- Purpose: hold the rear bearing support of a motor spindle against its shoulder in the barrel.
- Datum: the support's rear-facing shoulder, an annulus from 49 to 55.4 mm across. A 49 mm boss carries on rearward from it, with a 0.5 mm bevel at its foot. A slot 19 mm wide, for the leads, cuts through shoulder and boss on one side.
- The stainless barrel has an M57 x 1 internal thread from the datum to 6 mm behind it. A cap's spigot closes the space at 6 mm.
- It is fitted and tightened from the rear, through a 57.5 mm mouth, with the boss and the motor's leads in place. The leads pass within 24 mm of the axis.
- Load: the cap is screwed to the support, and sealing air at 0.3 bar pushes both rearward with 78 N. Springs push the support forward with 122 N. Cable tugs and robot vibration come on top.
- It must come out again for service.
- Dry, warm air; 500 a year.

The load is small (0.03 MPa on a 57.5 mm circle is 78 N), so access and a thread that undoes again decide the shape. I use brass C360 because stainless on stainless tends to gall on a fine thread. It is turned and threaded on tube.

The ring is 5.5 mm long and leaves 0.5 mm before the cap, so the cap never bears on it. Its 49.4 mm bore clears the boss by 0.2 mm all round, and the leads by more.

That leaves a band only 3.8 mm wide, which has no room for a hexagon. Four slots, 4 mm wide and 1.5 mm deep, are milled across the rear face instead. A castellated tubular key reaches them through the barrel's mouth, over the boss and the leads. Both ends of the thread have 0.7 mm chamfers, so it starts easily deep in the bore. A few drops of low-strength thread locking compound keep the ring from shaking loose, and the same key still undoes it.

The part in CadQuery (millimetres):

```python
"""Lock ring."""

import cadquery as cq

EDGE = 0.3  # broken edge
LEAD = 0.5  # chamfer at the front of the bore, clears the bevel at the boss's foot
LOCK_D = 57
BOSS_D = 49
LOCK_L, LOCK_SLOTS, LOCK_SLOT_W, LOCK_SLOT_DEPTH = 5.5, 4, 4, 1.5

ring = (
    cq.Workplane("XY")
    .circle(LOCK_D / 2)
    .circle((BOSS_D + 0.4) / 2)
    .extrude(LOCK_L)
    .edges(cq.selectors.RadiusNthSelector(-1))
    .chamfer(0.7)
    .faces("<Z")
    .edges(cq.selectors.RadiusNthSelector(0))
    .chamfer(LEAD)
    .faces(">Z")
    .edges(cq.selectors.RadiusNthSelector(0))
    .chamfer(EDGE)
)

slots = (
    cq.Workplane("XY")
    .workplane(offset=LOCK_L)
    .polarArray(LOCK_D / 2, 0, 360, LOCK_SLOTS)
    .rect(LOCK_D / 4, LOCK_SLOT_W)
    .extrude(-LOCK_SLOT_DEPTH)
)

result = ring.cut(slots)
```
